At the fingertip of an air-driven therapy glove, this part ends the flexible strip on the finger's back and anchors the rigid cap that takes the bellows' thrust. From the middle of the last clip, the cap runs from 16 to 26 mm and is 16 mm wide. Two heels at its rear, each 4.5 mm wide, 2.5 mm long and 1.6 mm thick, lie at its outer edges; a hook in front is 6 mm wide and 0.8 mm proud, its top 1.6 mm above the cap's foot. A thrust of 26 N acts forward 13 mm above the cloth, and 12 N backward under vacuum. Behind, the strip's previous piece offers a dovetail tongue, 7 widening to 10 mm, from -4.1 to 1.9 mm; its clip seat ends at 4.05 mm and lacks a front wall. The strip bends by up to 43° between clip and cap. Folds of 19.5 mm diameter pass above. 100,000 a year.

Thrust 13 mm up tries to tip the cap over its toe, so the socket has to push up at the front and hold down at the rear. Its floor takes the toe, and a roof over each heel takes the lift: 26 N × 11 mm over a base of about 11 mm is some 26 N down on the floor, and as much up on the two heels together. The front wall is 2.3 mm thick because the cap thrusts against it; an undercut in it catches the hook when vacuum pulls the other way.

I mould it in TPU of 90 Shore A, so that the walls give as the cap is rocked in. The pockets for heels and hook are open through the floor, which lets the mould core them from below. The heels' cores shut on the upper core along faces 2.1 mm high, which would scuff and then flash if they were upright. So the floor's edge at each heel pocket lies 0.15 mm ahead of the roof's edge, and these faces slope by 4°. The floor is 1 mm thick, thin enough to sew through, with a 2.5 mm hole for the cap's gate stub.

Behind, a 1.3 mm web flexes over 6.9 mm, then runs under the last clip as a fork round the tongue, for a lap weld. It brings the missing front wall with it.

CAD program (FreeCAD, mm):

```python
"""Tip link."""

import math
import FreeCAD as App
import Part
from FreeCAD import Vector

PITCH = 20
FOLD = 3
FOLDS = 4
CREST_D = 19.5
AXIS_HEIGHT = 13  # over the fabric
COLLAR_LENGTH = PITCH - FOLDS * FOLD
COLLAR_WIDTH = 16
HOOK = 0.8
HOOK_HEIGHT = 1.6
CAP_LENGTH = 10
CAP_HEEL = (2.5, 4.5, 1.6)  # length, width and thickness of the two that lie under the socket's roof
CAP_TOE = 6  # width of the hook under the socket's front wall
SHUT_OFF = 4  # degrees at which a mould's halves shut on each other
LEAD_IN = 0.4
PLAY = 0.1  # where one of the two is soft
HARD_PLAY = 0.2  # between two rigid mouldings
STRIP_WIDTH = 20.5
STRIP_THICK = 1.3
SOCKET_HEIGHT = 4.4
SOCKET_WALL = 1.3
TIP_SOCKET_WALL = 2.3  # in front, where the cap thrusts
TIP_FLOOR = 1
GATE_HOLE = 2.5  # in the middle of that floor, for the stub of the cap's gate
DOVETAIL = (7, 10, 6)  # width at its root and at its end, and length
SOCKET_END = COLLAR_LENGTH / 2 + SOCKET_WALL
LAP_END = (COLLAR_LENGTH + PLAY) / 2


def socket_span(kind):
    """From where to where a socket runs; x = 0 is the middle of its collar, or at the tip one pitch past the middle of the last collar."""
    if kind == "tip":
        return -COLLAR_LENGTH / 2 - CAP_HEEL[0] - SOCKET_WALL, -COLLAR_LENGTH / 2 + CAP_LENGTH + TIP_SOCKET_WALL
    return -SOCKET_END, SOCKET_END


def socket(kind):
    """A socket without its pockets; it is hollowed where the folds pass over it."""
    rear, front = socket_span(kind)
    block = Part.makeBox(front - rear, STRIP_WIDTH, SOCKET_HEIGHT, Vector(rear, -STRIP_WIDTH / 2, 0))
    block = block.makeFillet(1, [e for e in block.Edges if e.BoundBox.ZLength > SOCKET_HEIGHT / 2])
    block = block.makeFillet(0.7, [e for e in block.Edges if e.CenterOfMass.z > SOCKET_HEIGHT - 0.01])
    end = 0 if kind == "tip" else front
    folds = Part.makeCylinder(CREST_D / 2 + HARD_PLAY, end - rear, Vector(rear, 0, AXIS_HEIGHT), Vector(1, 0, 0))
    return block.cut(folds)


def fork(end):
    """The tail of a link, from under the socket behind it, at x = 0, as far as end; it is forked round that link's dovetail."""
    (root, wide, length), start = DOVETAIL, -COLLAR_LENGTH / 2 - PLAY
    half = [(end, STRIP_WIDTH / 2), (start, STRIP_WIDTH / 2), (start, root / 2), (start + length, wide / 2)]
    points = [Vector(x, y, 0) for x, y in half] + [Vector(x, -y, 0) for x, y in reversed(half)]
    return Part.Face(Part.makePolygon(points + points[:1]))


def socket_pocket():
    """The room under the socket's roof, for the tip cap's heels and the hook on its toe."""
    (length, width, thick), face = CAP_HEEL, -COLLAR_LENGTH / 2
    rear, front, roof = face - length - PLAY, face - PLAY / 2, TIP_FLOOR + thick + PLAY
    lean = (roof + LEAD_IN - TIP_FLOOR) * math.tan(math.radians(SHUT_OFF))  # of the shut-off, from the floor's edge up to the roof's
    profile = [(rear, 0), (front + lean, 0), (front + lean, TIP_FLOOR), (front, roof + LEAD_IN), (front - LEAD_IN, roof), (rear, roof)]
    pockets = []
    for side in (1, -1):
        y = side * (COLLAR_WIDTH - width) / 2 - (width + PLAY) / 2
        points = [Vector(x, y, z) for x, z in profile]
        heel = Part.Face(Part.makePolygon(points + points[:1]))
        pockets.append(heel.extrude(Vector(0, width + PLAY, 0)))
    pockets.append(Part.makeBox(HOOK + 2 * PLAY, CAP_TOE + PLAY, TIP_FLOOR + HOOK_HEIGHT + PLAY,
                                Vector(face + CAP_LENGTH - PLAY, -(CAP_TOE + PLAY) / 2, 0)))
    pockets.append(Part.makeCylinder(GATE_HOLE / 2, TIP_FLOOR, Vector(face + CAP_LENGTH / 2, 0, 0)))
    return pockets


web = fork(PITCH).extrude(Vector(0, 0, STRIP_THICK)).translated(Vector(-PITCH, 0, 0))
lap = Part.makeBox(PITCH, 2 * STRIP_WIDTH, 2 * SOCKET_HEIGHT, Vector(LAP_END, -STRIP_WIDTH, -1))
wall = socket("middle").common(lap).translated(Vector(-PITCH, 0, 0))
part = web.multiFuse([socket("tip"), wall]).removeSplitter()

for pocket in socket_pocket():
    part = part.cut(pocket)
room = Part.makeBox(CAP_LENGTH + PLAY, COLLAR_WIDTH + PLAY, SOCKET_HEIGHT,
                    Vector(-(COLLAR_LENGTH + PLAY) / 2, -(COLLAR_WIDTH + PLAY) / 2, TIP_FLOOR))
part = part.cut(room)

result = part.removeSplitter()
Part.show(result)
```
